Three of these planets share the load in the last stage of a gearbox, so we need 900 a year. Each meshes with a sun of 21 teeth (profile shift +0.19) and a ring of 84 teeth (shift -0.3). Both have module 0.7 and a 20 degree pressure angle. The planet's axis lies 18.33 mm from the sun's.

It turns on a needle cage, 10 x 13 x 13 mm, that runs directly in the planet's bore on a hardened 10 mm pin. Between the thrust washers there is 13.2 mm of room.

Relative to its carrier it turns at up to 373 rpm, either way. The pin pushes with 1.1 kN in steady running and 3.2 kN at rare peaks, shared equally by the two meshes. Fluid grease, up to 85 °C, no maintenance.

With 31 teeth and no profile shift, the planet fits both meshes at 18.33 mm. It is 23.1 mm across the tips. Each tooth is thinned by 0.04 mm for play.

Every tooth is pushed one way by the sun and the other way by the ring, and needles roll in the bore. Both places need a hard skin over a tough core, so I hob it from 16MnCr5 and case-harden it. The bore is then honed to 13.015 mm as the needles' raceway.

The width is 13 mm, the full length of the needle cage, which leaves 0.2 mm between the washers. Peak load on a mesh is 1.6 kN / 13 mm = 123 N/mm. Between bore and tooth roots 3.5 mm of rim remains, more than twice the height of a tooth, so the rim backs the teeth well.

The model, in CadQuery:

```python
"""Second planet."""

from math import acos, cos, degrees, pi, radians, sin, tan
import cadquery as cq

LEAD = 0.3  # lead-in on the tips and the bore
RACE_PLAY = 0.015  # G6 in a planet's bore, round its needles
MODULE, PRESSURE, BACKLASH = 0.7, 20, 0.04
TEETH, SHIFT = 31, 0
NEEDLE, WIDTH = 13, 13

TIP_DIAMETER = MODULE * (TEETH + 2 + 2 * SHIFT)
ROOT_DIAMETER = MODULE * (TEETH - 2.5 + 2 * SHIFT)
BASE_DIAMETER = MODULE * TEETH * cos(radians(PRESSURE))


def polar(r, angle):
    return r * cos(radians(angle)), r * sin(radians(angle))


def half_tooth(r):
    """Half the angle that an involute tooth fills at radius r, in radians."""
    involute, alpha = lambda a: tan(a) - a, radians(PRESSURE)
    base = BASE_DIAMETER / 2
    return (pi / 2 + 2 * SHIFT * tan(alpha) - BACKLASH / MODULE) / TEETH + involute(alpha) - involute(acos(min(base / r, 1)))


def toothed(root, tip):
    """The gear's outline; the first tooth lies on +x."""
    start = BASE_DIAMETER / 2  # the flanks run straight from the root to here
    radii = [root / 2, start, (start + tip / 2) / 2, tip / 2]
    half = [degrees(half_tooth(r)) for r in radii]
    pitch = 360 / TEETH

    outline = cq.Workplane("XY").moveTo(*polar(root / 2, -half[0]))
    for k in range(TEETH):
        middle = k * pitch
        rising = [polar(r, middle - h) for r, h in zip(radii, half)]
        falling = [polar(r, middle + h) for r, h in zip(radii, half)]
        outline = (
            outline.lineTo(*rising[1])
            .threePointArc(rising[2], rising[3])
            .threePointArc(polar(tip / 2, middle), falling[3])
            .threePointArc(falling[2], falling[1])
            .lineTo(*falling[0])
            .threePointArc(polar(root / 2, middle + pitch / 2), polar(root / 2, middle + pitch - half[0]))
        )
    return outline.close()


outer = TIP_DIAMETER / 2
inner = (NEEDLE + RACE_PLAY) / 2

# The half section of the turned blank
blank = (
    cq.Workplane("XZ")
    .polyline([
        (outer - LEAD, 0),
        (outer, LEAD),
        (outer, WIDTH - LEAD),
        (outer - LEAD, WIDTH),
        (inner + LEAD, WIDTH),
        (inner, WIDTH - LEAD),
        (inner, LEAD),
        (inner + LEAD, 0),
    ])
    .close()
    .revolve(360, (0, 0, 0), (0, 1, 0))
)

teeth = toothed(ROOT_DIAMETER, TIP_DIAMETER + 0.1).extrude(WIDTH)

result = blank.intersect(teeth)
```
